This part holds a bicycle gear shifter on a 22.2 mm handlebar and carries its mechanism; x = y = 0 is the main post, z = 0 lies 0.3 mm above the spool, and the cable leaves along −x. It seats the 7 mm main post, a 3 mm post at (17, 0), a pointer's 2.92 mm axle at (−12.5, 2) and an M6 cable adjuster on y = −9, z = −7.6, while the bar's axis runs 41 mm behind the main post at z = 6, turned 10° from x. It stops the spool after 134° (261 N at 12.4 mm radius) and the release lever after 15°, locates a retainer plate at (5, 17, −13), carries the top cover at (−19.3, 3.4, 5) and (5.2, −14.7, 12) and the case at (5, 17, −14.4) and (−14.6, −23.9, −8.5), takes 150 N from the cable, is tightened with a 4 mm key, and is needed 500,000 times a year for use in rain. It also holds the 0.7 mm hook of the spool's spring at (4.5, −6.4), backs a leg each of the release lever's and the release pawl's springs at (14.3, 6), z = −6.2 and −8.1, lets the pointer's 2.4 mm pin, 6 mm from its axle, swing through the deck from 50° to 80° from x, and props a window's rim at (3.5, −21), 3 mm under the cover's top.

At this volume one die-casting in aluminium A380 can hold the clamp, seats and stops in fixed relation, so only the precise fits are machined: the bar's bore, the pivots and two threads. Paint keeps the rain off.

The 4 mm key suits an M5 bolt. At 4 N m it pulls about 4,000 N, and the ring, 15 mm wide with a 3.9 mm wall, carries 4,000 x 16/13 over 58 mm² = 85 MPa. A slit of about 2.5 mm lets it close.

The deck is 2.5 mm thick. Bosses deepen it where pieces need guidance: 7 mm for the main post and 6 mm for the pointer's axle. The adjuster's lug is 6.5 mm thick; 150 N at 7.6 mm below the deck bends it with about 17 MPa, before its gusset helps. Pegs and a block cast under the deck stop lever and spool. A pillar with a 4.4 mm spigot locates the retainer plate. The screws' pilots are cored at 2.4 mm, and two cheeks lead a new cable to the adjuster.

The part in CadQuery (millimetres):

```python
"""Bracket."""

import cadquery as cq
from math import acos, cos, degrees, hypot, radians, sin, tan


def polar(r, angle, *corner):
    return (r * cos(radians(angle)), r * sin(radians(angle)), *corner)


def turned(points, angle, origin=(0, 0)):
    """Points of a frame that stands at origin, turned by angle."""
    c, s = polar(1, angle)
    return [(origin[0] + x * c - y * s, origin[1] + x * s + y * c, *corner) for x, y, *corner in points]


WIND_R = 9
CABLE_Z = -7.6
FIRST_STEP, STEP = 22, 18
GEARS = [0, *(FIRST_STEP + STEP * k for k in range(7))]  # the spool's angle in gears 8 to 1
SPOOL_TURN = GEARS[-1] + 4
RELEASE_STROKE = 15
RELEASE_POST = (17, 0)
DECK_T = 2.5
PLATE_T = 1.5
RETAINER_Z = -14.5
POST_D, POST_BOSS_Z, POST_END_Z, PRESS = 7, 7, RETAINER_Z + PLATE_T, 0.02
RELEASE_POST_D = 3
RELEASE_SEAT = 4.5
PLAY = 0.1
PEG_D, HOME_PEG = 3.4, (-2.7, 6)  # the release lever's stops, from its post
END_PEG = turned([(4.5 - PEG_D / 2, -9)], -RELEASE_STROKE)[0]
BLOCK_FROM, BLOCK_TO = -40, -27  # the spool's stop
PILLAR_D, SPIGOT_D, FRONT_SCREW = 7, 4.4, (5, 17)  # the pillar that keeps the retainer plate from turning
FLANGE_R = 9.6
END_LUG_ROOT = 1.2
BLOCK = [polar(FLANGE_R + 0.4, BLOCK_FROM, END_LUG_ROOT), polar(14.3, BLOCK_FROM, 0), polar(14.3, BLOCK_TO, 0), polar(FLANGE_R + 0.4, BLOCK_TO, 0)]  # the deck's stop clears the root of the spool's lug
BAR_ANGLE, BAR_D, BAR_Y, BAR_Z = 10, 22.2, -41, 6  # 22.2 mm flat handlebar
RING_R, RING_X, RING_W, RING_EDGE = 15, 8, 15, 0.8
BOLT_Z, SLIT, BOLT_SEAT, LUG_ROOT, LUG_FOOT = BAR_Z - 16, 2.5, 9, 14, 10
BOLT, BOLT_D = (RING_X + RING_W / 2, BAR_Y, BOLT_Z), 5  # M5, tightened to 4 N m
SHELF_Z = 6.5
NECK = [(23, 0.6, 0.8), (8.9, -9, 10), (8, -22, 20), (8, -36, 1), (23, -36, 1)]
SPINE_ROWS = [(0, 20.5, 21.5, 4, 5.8), (-6, 15.5, 18.5, 5.8, 8), (-13, 14.6, 18, 6, 10.3), (-22, 15, 18.5, 9, 14.5), (-30, 15, 19, 14.5, 19.6),
              (-38, 17, 20, 19.8, 21.8), (-46.5, 19.5, 21, 18, 19.4)]  # y, x of foot and crest, z of foot and crest
DECK_FRONT = 20.7
DECK = [(-31, -3.6, 1), (-31, -14.6, 1), (-19.5, -17.5, 3), (-19.5, -27.2, 4), (-9, -27.2, 6), (8, -18.5, 6), (20, -18.5, 1), (20.8, 2.5, 3), *turned([(17.8, DECK_FRONT, 15), (-2.5, DECK_FRONT, 8)], BAR_ANGLE)]
LUG_X, LUG_T, LUG_W, BOSS_D = -31, 6.5, 9.4, 5.5
REAR_SCREW = (-14.6, -23.9)
CASE_BOSS_Z = -8.5
SPIGOT_Z = RETAINER_Z + 0.1
PILOT_D, PILOT_L = 2.4, 6.5  # cored for the thread-forming screws
GUIDE_X, GUIDE_Z = -19.7, -9  # two cheeks lead a new cable to the adjuster, and stop its stem
CHEEKS = [[(0, 1.1, 0.5), (6.7, 2, 0.5), (6.7, 3.7, 0.5), (0, 3.2, 0.5)], [(0, -1.1, 0.5), (6.7, -3, 0.5), (6.7, -4.8, 0.5), (0, -3.2, 0.5)]]
DRAFT = 1
CROWN_ROWS = [(-50, 19, 24.8, 22.5), (-40, 20.5, 26, 23.5), (-30, 18.5, 24.8, 22), (-20, 11, 20.3, 17), (-9, 4, 15.7, 12), (3, 3, 12.3, 8.5), (15.6, 2, 9.5, 6.5)]  # y, heights left, middle and right
COVER_SCREWS = [((-19.3, 3.4), 5), ((5.2, -14.7), 12)]  # place, top of the deck's boss
RIM_DROP, WINDOW_POST, WINDOW_POST_D = 3, (3.5, -21), 3.6  # the window's front rim lies over a post of the deck
PIVOT = (-12.5, 2)
PIVOT_D = 3
POINTER_Z = 6
POINTER_RATIO = 0.225
TAIL = 6
TAIL_AT = 50
FOLLOWER_D = 2.4
PIVOT_BOSS_D = 5.2
STEM_D = 6
SPRING_WIRE, SPRING_HAND, SPRING_LEG = 0.7, -1, polar(7.8, -55)  # the spool spring's upper leg


def outline(plane, corners, inset=0):
    """A polygon of (x, y, corner radius) on a workplane, with its sides set in by inset."""
    points = [cq.Vector(*c[:2]) for c in corners]
    way = 1 if sum(a.cross(b).z for a, b in zip(points, points[1:] + points)) > 0 else -1
    bends = []
    for before, at, after, (*_, r) in zip(points[-1:] + points, points, points[1:] + points, corners):
        u, v = (before - at).normalized(), (after - at).normalized()
        half, inward, convex = acos(u.dot(v)) / 2, (u + v).normalized(), way if v.cross(u).z > 0 else -way
        at = at + inward * (convex * inset / sin(half))
        r = max(r - convex * inset, min(r, 0.25))
        bends.append([at + u * (r / tan(half)), at + inward * (r / sin(half) - r), at + v * (r / tan(half))] if r else [at])
    path = plane.moveTo(bends[0][-1].x, bends[0][-1].y)
    for bend in bends[1:] + bends[:1]:
        path = path.lineTo(bend[0].x, bend[0].y)
        if len(bend) > 1:
            path = path.threePointArc((bend[1].x, bend[1].y), (bend[2].x, bend[2].y))
    return path.close()


def prism(corners, z0, z1, inset=0, draft=0):
    """An outline that narrows by draft from z0 to z1."""
    base = outline(cq.Workplane("XY", origin=(0, 0, z0)), corners, inset)
    if not draft:
        return base.extrude(z1 - z0)
    end = outline(cq.Workplane("XY", origin=(0, 0, z1)), corners, inset + abs(z1 - z0) * tan(radians(draft)))
    return cq.Workplane(obj=cq.Solid.makeLoft([base.val(), end.val()], True))


def boss(at, d, z0, z1, draft=DRAFT):
    """A round boss, peg or core pin that narrows from z0 to z1."""
    return lathe([(0, z0), (d / 2, z0), (d / 2 - abs(z1 - z0) * tan(radians(draft)), z1), (0, z1)]).translate((*at, 0))


def lathe(profile):
    """A round piece from its (radius, z) outline."""
    return cq.Workplane("XZ").polyline(profile).close().revolve(360, (0, 0, 0), (0, 1, 0))


def drilled(d, depth, core, deep):
    """A blind hole up from z = 0: reamed or tapped to depth, drilled deeper."""
    return lathe([(0, 0), (d / 2, 0), (d / 2, depth), (core / 2, depth), (core / 2, deep), (0, deep + 0.3 * core)])


def follower_at(turn, out=0, ahead=0):
    """The pointer's pin when the spool has turned so far, or a point out from it or ahead of it."""
    return turned([(TAIL + out, ahead)], TAIL_AT + POINTER_RATIO * turn, PIVOT)[0]


def hook_hole(d):
    """A hole whose wall the leg's hook bears on."""
    return turned([SPRING_LEG], SPRING_HAND * degrees((d / 2 - 0.65 * SPRING_WIRE) / hypot(*SPRING_LEG)))[0], d


def neck_pockets():
    return (prism([(11, -14.5, 2), (11, -25.6, 2), (20.3, -25.6, 2), (20.3, -14.5, 2)], 0, 4, draft=3)
            .union(prism([(16.2, -20.5, 1.5), (16.2, -25.1, 1.5), (19.9, -25.1, 1.5), (19.9, -20.5, 1.5)], 4, 8.5, draft=3)))


def bolt_core():
    """Forms the head's seat and the clearance in the rear lug, and the pilot in the front one."""
    core = lathe([(0, -LUG_ROOT), (1.75, -LUG_ROOT), (2, 0), (2.75, 0), (2.9, BOLT_SEAT), (4.5, BOLT_SEAT), (4.9, 30), (0, 30)])
    return core.rotate((0, 0, 0), (1, 0, 0), 90).translate(BOLT)


def clamp():
    """Ring, bolt lugs and neck as cast, in the handlebar's frame."""
    lug_z = BOLT_Z - 6.5
    neck = (
        outline(cq.Workplane("YZ"), [(3, 0, 0), (3, SHELF_Z, 0), (-14.5, SHELF_Z, 2), (-23, 10, 1), (-27, 10.3, 3), (-32, 15, 0), (-32, 0, 0)])
        .extrude(30)
        .intersect(prism(NECK, 0, 22, draft=DRAFT))
    )
    rows = [
        outline(cq.Workplane("XZ", origin=(0, y, 0)), [(foot, 1, 0), (23.3, 1, 0), (23.3, top, 1.2), (crest, top, 1), (foot, low, 0)]).val()
        for y, foot, crest, low, top in SPINE_ROWS
    ]
    spine = cq.Workplane(obj=cq.Solid.makeLoft(rows)).intersect(prism([*NECK[:3], (8, -50, 1), (23, -50, 1)], 0, 22, draft=DRAFT))

    lugs = outline(cq.Workplane("XY"), [(BAR_Y - LUG_ROOT, 1, 0), (BAR_Y - LUG_FOOT, lug_z, 1), (BAR_Y + LUG_FOOT, lug_z, 1), (BAR_Y + LUG_ROOT, 1, 0)])
    side = cq.Sketch().face(lugs.val()).push([(BAR_Y, BAR_Z)]).circle(RING_R).reset().clean()
    ring = cq.Workplane("YZ", origin=(RING_X, 0, 0)).placeSketch(side).extrude(RING_W).faces("|X").edges().fillet(RING_EDGE)

    # the cored bore, with a lead-in at each end
    bore = (
        cq.Workplane("XZ", origin=(0, BAR_Y, BAR_Z))
        .polyline([(RING_X - 1, 0), (RING_X - 1, 12.7), (RING_X + 0.85, 10.85), (RING_X + RING_W / 2, 10.65), (RING_X + RING_W - 0.85, 10.85), (RING_X + RING_W + 1, 12.7), (RING_X + RING_W + 1, 0)])
        .close()
        .revolve(360, (0, 0, 0), (1, 0, 0))
    )
    foot = (SLIT + 0.3) / 2
    top = foot - 16 * tan(radians(DRAFT))
    slit = (
        cq.Workplane("YZ", origin=(RING_X, BAR_Y, lug_z))
        .polyline([(-foot, 0), (foot, 0), (top, 16), (-top, 16)])
        .close()
        .extrude(RING_W)
    )
    return ring.union(neck).union(spine).cut(bore).cut(slit).cut(bolt_core())


def bracket_casting():
    home_peg, end_peg = turned([HOME_PEG, END_PEG], 0, RELEASE_POST)
    part = (
        prism(DECK, 0, DECK_T, draft=2)
        .union(clamp().rotate((0, 0, 0), (0, 0, 1), BAR_ANGLE))
        .cut(neck_pockets().rotate((0, 0, 0), (0, 0, 1), BAR_ANGLE))
        .union(boss((0, 0), 11.5, DECK_T, POST_BOSS_Z, 2))
        .union(boss(RELEASE_POST, 8, DECK_T, SHELF_Z + 0.3, 2))
    )
    for at, top in COVER_SCREWS:
        part = part.union(boss(at, BOSS_D + 0.4, DECK_T, top))
    part = (
        part.union(boss(REAR_SCREW, BOSS_D + 0.4, 0, CASE_BOSS_Z))
        .union(boss(FRONT_SCREW, PILLAR_D, 0, POST_END_Z))
        .union(boss(FRONT_SCREW, SPIGOT_D, POST_END_Z, SPIGOT_Z))
        .union(boss(PIVOT, PIVOT_BOSS_D, DECK_T, POINTER_Z))
        .union(boss(WINDOW_POST, WINDOW_POST_D, 0, 22).intersect(crown(RIM_DROP + PLAY)))
        .union(boss(home_peg, PEG_D + 0.04, 0, -9.9))
        .union(boss(end_peg, PEG_D + 0.04, 0, -2.2))
        .union(prism(BLOCK, -2.8, 0))
    )
    y0, y1, low = -WIND_R - LUG_W / 2, -WIND_R + LUG_W / 2, CABLE_Z - LUG_W / 2
    part = part.union(prism([(LUG_X, y0, 1), (LUG_X + LUG_T, y0, 1), (LUG_X + LUG_T, y1, 1), (LUG_X, y1, 1)], 0, low, draft=DRAFT))  # carries the adjuster
    gusset = (
        cq.Workplane("XZ", origin=(0, -WIND_R, 0))
        .polyline([(LUG_X + 1, 0), (LUG_X + 1, -3.8), (LUG_X + LUG_T, -3.8), (-14, 0)])
        .close()
        .extrude(LUG_W / 2 - 1.2, both=True)
    )
    part = part.union(gusset)
    for cheek in CHEEKS:
        part = part.union(prism(turned(cheek, 0, (GUIDE_X, -WIND_R)), 0, GUIDE_Z, draft=DRAFT))
    part = part.cut(boss((0, 0), POST_D - 0.5, POST_BOSS_Z, 0, 2)).cut(boss(*hook_hole(2.5), DECK_T, 0))
    for at, top in COVER_SCREWS:
        part = part.cut(boss(at, PILOT_D, top, max(top - PILOT_L, 0)))
    for at, z in ((FRONT_SCREW, SPIGOT_Z), (REAR_SCREW, CASE_BOSS_Z)):
        part = part.cut(boss(at, PILOT_D, z, z + PILOT_L))
    # slot for the pointer's pin
    r = (FOLLOWER_D + 1) / 2
    slot = (
        cq.Workplane("XY")
        .moveTo(*follower_at(0, r))
        .threePointArc(follower_at(SPOOL_TURN / 2, r), follower_at(SPOOL_TURN, r))
        .threePointArc(follower_at(SPOOL_TURN, 0, r), follower_at(SPOOL_TURN, -r))
        .threePointArc(follower_at(SPOOL_TURN / 2, -r), follower_at(0, -r))
        .threePointArc(follower_at(0, 0, -r), follower_at(0, r))
        .close()
        .extrude(DECK_T)
    )
    return part.cut(slot)


def crown(drop=0):
    """All that lies under the cover's top, lowered by drop."""
    rows = [
        cq.Workplane("XZ", origin=(0, y, 0))
        .moveTo(-36, left - drop)
        .threePointArc((0, middle - drop), (26, right - drop))
        .lineTo(26, -10)
        .lineTo(-36, -10)
        .close()
        .val()
        for y, left, middle, right in CROWN_ROWS
    ]
    return cq.Workplane(obj=cq.Solid.makeLoft(rows))


bar = cq.Workplane("YZ", origin=(RING_X + RING_W / 2, BAR_Y, BAR_Z)).circle(BAR_D / 2).extrude(RING_W / 2 + 1, both=True)
bolt = cq.Workplane("XZ", origin=BOLT).circle(BOLT_D / 2).extrude(LUG_ROOT, both=True)
stem = cq.Workplane("YZ", origin=(LUG_X + LUG_T / 2, -WIND_R, CABLE_Z)).circle(STEM_D / 2).extrude(LUG_T / 2 + 1, both=True)  # M6 for the adjuster

result = (
    bracket_casting()
    .cut(bar.rotate((0, 0, 0), (0, 0, 1), BAR_ANGLE))
    .cut(bolt.rotate((0, 0, 0), (0, 0, 1), BAR_ANGLE))
    .cut(stem)
    .cut(boss((0, 0), POST_D, 0, POST_BOSS_Z, 0))
    .cut(boss(PIVOT, PIVOT_D, 0, POINTER_Z, 0))
    .cut(drilled(RELEASE_POST_D - PRESS, RELEASE_SEAT + 0.1, RELEASE_POST_D - 0.1, RELEASE_SEAT + 0.6).translate((*RELEASE_POST, 0)))
)
```
